Two key sockets turn beside an upright mast, and loose cables hang behind it; this part keeps the cables off the sockets. Measure from the mast's axis and lower end. The mast is 30 mm square, with an 8.2 mm slot down the middle of its rear face that takes M5 slot nuts behind a 2.2 mm lip. The sockets' axes stand 44.5 mm to each side and 12 mm forward. They sweep 43 mm in diameter, are widest 179 mm up, and reach from 169 to 233 mm. A box 70 mm wide covers the mast's back from 209 mm upwards. The cables hang at least 32 mm behind the axis and press only lightly. From 166 to 208 mm up they keep within 35 mm to each side, except a 5 mm cable on the right, seen from the front, which bows out to 50 mm. Leave 12 mm for a finger between guard and sockets. Two a year, for indoor use.

With only light cables to hold off, a PETG print is strong enough, and two a year justify no tool.

The guard is a bar across the mast's back, 76 mm wide, so it reaches 38 mm to each side and shields the inner part of each socket's sweep. Straight wings would come too close to the sockets. These sweep back 8 mm, which leaves more than 13 mm of finger room. They taper from 7 mm at the mast to 3 mm at the tips, whose corners are rounded 1 mm.

The guard alone doesn't hold off the right-hand cable that bows out to 50 mm: it passes 12 mm beyond the wing's tip, and a knock can push it against the turning socket. So tying it in is part of fitting the guard, and is done before the sockets are run. The cable is led from the box straight down behind the wing, the slack of its loop is drawn down into the plinth, and a cable tie holds it, 185 mm up, to the other 5 mm cable on that side, which hangs 17 mm to the side of the axis. With slack left above the tie, it could still bow out past the wing. Even on the outer side of the other cable, it reaches only 17 + 2.5 + 5 = 24.5 mm to the side at the tie, 13.5 mm inside the wing's tip. Both lie behind the wing, and the guard keeps its width.

It is 42 mm high and sits around the sockets' widest level, just under the box. One M5 screw holds it. A 7.8 mm tongue in the slot stops it turning about that screw. It is printed on its long edge, so the layers run out along the wings, and solid, so the screw doesn't crush it.

CAD program (build123d, mm):

```python
"""Cable guard. Keeps the cables off the turning key sockets; its wings are swept back to leave a finger 13 mm of room.

The origin is on the mast's axis at the guard's middle, 187 mm above the mast's lower end; y points to the back, z up the mast."""

from build123d import *

MAST = 30
HALF = MAST / 2
TONGUE_W, TONGUE_H = 7.8, 1.2  # locates a printed piece in the slot
M5_CLEAR = 5.5
GUARD_W = 76  # enough with the right-hand cable tied in behind the wing
GUARD_H = 42
GUARD_T = 7
GUARD_SWEEP = 8
GUARD_TIP = 3
CUT = Mode.SUBTRACT

half = [(HALF, HALF), (GUARD_W / 2, HALF + GUARD_SWEEP), (GUARD_W / 2, HALF + GUARD_SWEEP + GUARD_TIP), (HALF, HALF + GUARD_T)]
with BuildPart() as guard:
    with BuildSketch() as plan:
        Polygon(*half, *[(-x, y) for x, y in reversed(half)], align=None)
        fillet(plan.vertices().filter_by(lambda corner: abs(corner.X) > MAST), 1)
        with Locations((0, HALF)):
            Rectangle(TONGUE_W, TONGUE_H, align=(Align.CENTER, Align.MAX))
    extrude(amount=GUARD_H / 2, both=True)
    with BuildSketch(Plane.XZ):
        Circle(M5_CLEAR / 2)
    extrude(amount=-HALF - GUARD_T, mode=CUT)

result = guard.part
```
